Film crews fix different small cameras to this tilting platform on a drone. Datum: the hinge line at x = 0, x forward, y from the middle.

- It rests on four blocks with M3 threads at x = ±8, y = ±23 and ±44, and at x = 72 and 88, y = ±28 and ±44.
- Bars 5.9 mm across run the full width below it at x = 0 and 80, with their tops 1.5 mm under the platform.
- Upright plates stand on both sides, 98 mm apart inside; it must swing between them.
- Cameras up to 1.5 kg have a 1/4-20 thread at varying places, so their balance must be adjustable along x. Some are held by 20 mm straps instead.
- No fastener of the platform may stand above its top.
- Full throttle: 40 N at the middle.
- 400 a year.

The platform needs many fixing points and little mass, which suits a routed sheet. I use 3 mm phenolic laminate, 113.5 mm long and 97 mm wide, with 0.5 mm free on each side.

Nineteen holes of 6.5 mm pass the camera screw. They stand in three staggered rows. Along one row the camera shifts in steps of 12 to 14 mm, and in steps of 6 to 8 mm if it may also stand 11 mm to one side. Those nearest x = 0 lie over the hinge bar, where an ordinary screw head doesn't fit; cameras are fixed ahead of them. Slots 22 mm long take the straps.

Sixteen countersunk M3 holes keep the top flat. The sinks are 1.8 mm deep and leave 1.2 mm of sheet beneath, which the blocks back.

In bending, 40 N over 80 mm gives 800 N mm. Even through the holes and slots at least 40 mm of width remain, so the stress is under 14 MPa. That lets me cut larger windows at the sides.

CAD program (CadQuery, mm):

```python
"""Camera plate. The hinge line is x = 0."""

import math
import cadquery as cq

THICK_T = 3
M3_CLEAR = 3.2
CORNER_R = 1.1
CLAMP_R = 80
BLOCK_HOLE_X = 8
BLOCK_HOLE_Y = 44
HINGE_PITCH, CLAMP_PITCH = 21, 16
CAMERA_HOLE, SINK_D = 6.5, 6.8  # passes a 1/4-20 camera screw; ISO 10642 M3 heads


def outline(corners):
    """A plate-thick prism through corners (x, y, radius)."""
    body = cq.Workplane("XY").polyline([(x, y) for x, y, _ in corners]).close().extrude(THICK_T)
    for x, y, radius in corners:
        body = body.edges(cq.selectors.NearestToPointSelector((x, y, THICK_T / 2))).fillet(radius)
    return body


def both_sides(corners):
    """The corners and their mirror image about the x axis."""
    return [*corners, *[(x, -y, *r) for x, y, *r in reversed(corners) if y]]


def polar(radius, angle):
    return radius * math.cos(math.radians(angle)), radius * math.sin(math.radians(angle))


def block_holes(pitch):
    return [(x, BLOCK_HOLE_Y - y) for x in (-BLOCK_HOLE_X, BLOCK_HOLE_X) for y in (0, pitch)]


CAMERA_PLATE_SCREWS = both_sides([*block_holes(HINGE_PITCH), *[(x + CLAMP_R, y) for x, y in block_holes(CLAMP_PITCH)]])

row, step = [-10.6 + 12.4 * k + (1.7 if k > 3 else 0) for k in range(7)], 6.2

plate = outline(both_sides([
    (-16.5, 7, 3), (-12.5, 12.5, 2), (-18.5, 19, 3), (-18.5, 48.5, 2), (-3.5, 48.5, 1), (-2, 46.8, 1.5), (2, 46.8, 1.5), (3.5, 48.5, 1), (27, 48.5, 4),
    (35, 37.5, 4), (63, 37.5, 4), (69, 48.5, 3), (95, 48.5, 5), (95, 21.5, 4), (81, 21.5, 3), (77.7, 7, 10)]))

plate = (
    plate.faces(">Z").workplane(origin=(0, 0, 0))
    .pushPoints([(x, 0) for x in row] + both_sides([(x + step, 11) for x in row[:6]]))
    .circle(CAMERA_HOLE / 2)
    .cutThruAll()
)

for x, y, length, width, angle in ((-14.7, 33, 22, 3, 90), (24.8, 33, 22, 3, 90), (33.4, 26.5, 13, 4, 90), (17.6, 24.5, 11.5, 3.8, 90), (50.6, 21.7, 22, 3, 0), (50.6, 32, 22, 3, 0)):
    plate = plate.pushPoints([(x, y), (x, -y)]).slot2D(length, width, angle).cutThruAll()

plate = plate.pushPoints([(10.4, 29.4), (10.4, -29.4)]).circle(1.25).cutThruAll()

for x, y, radius, sides, angle in ((0.5, 33.6, 6.8, 6, 30), (15.5, 37.2, 4.8, 6, 30), (CLAMP_R, 36, 5.6, 4, 0)):
    for side in (1, -1):
        plate = plate.cut(outline([(x + u, side * y + v, 1.5) for u, v in (polar(radius, angle + 360 * k / sides) for k in range(sides))]))

for side in (1, -1):
    plate = plate.cut(outline([(64.5, 19.3 * side, CORNER_R), (76.3, 19.3 * side, CORNER_R), (73.2, 4.5 * side, CORNER_R)]))

plate = (
    plate.faces(">Z").workplane(origin=(0, 0, 0))
    .pushPoints(CAMERA_PLATE_SCREWS)
    .cskHole(M3_CLEAR, SINK_D, 90)
)

result = plate
```
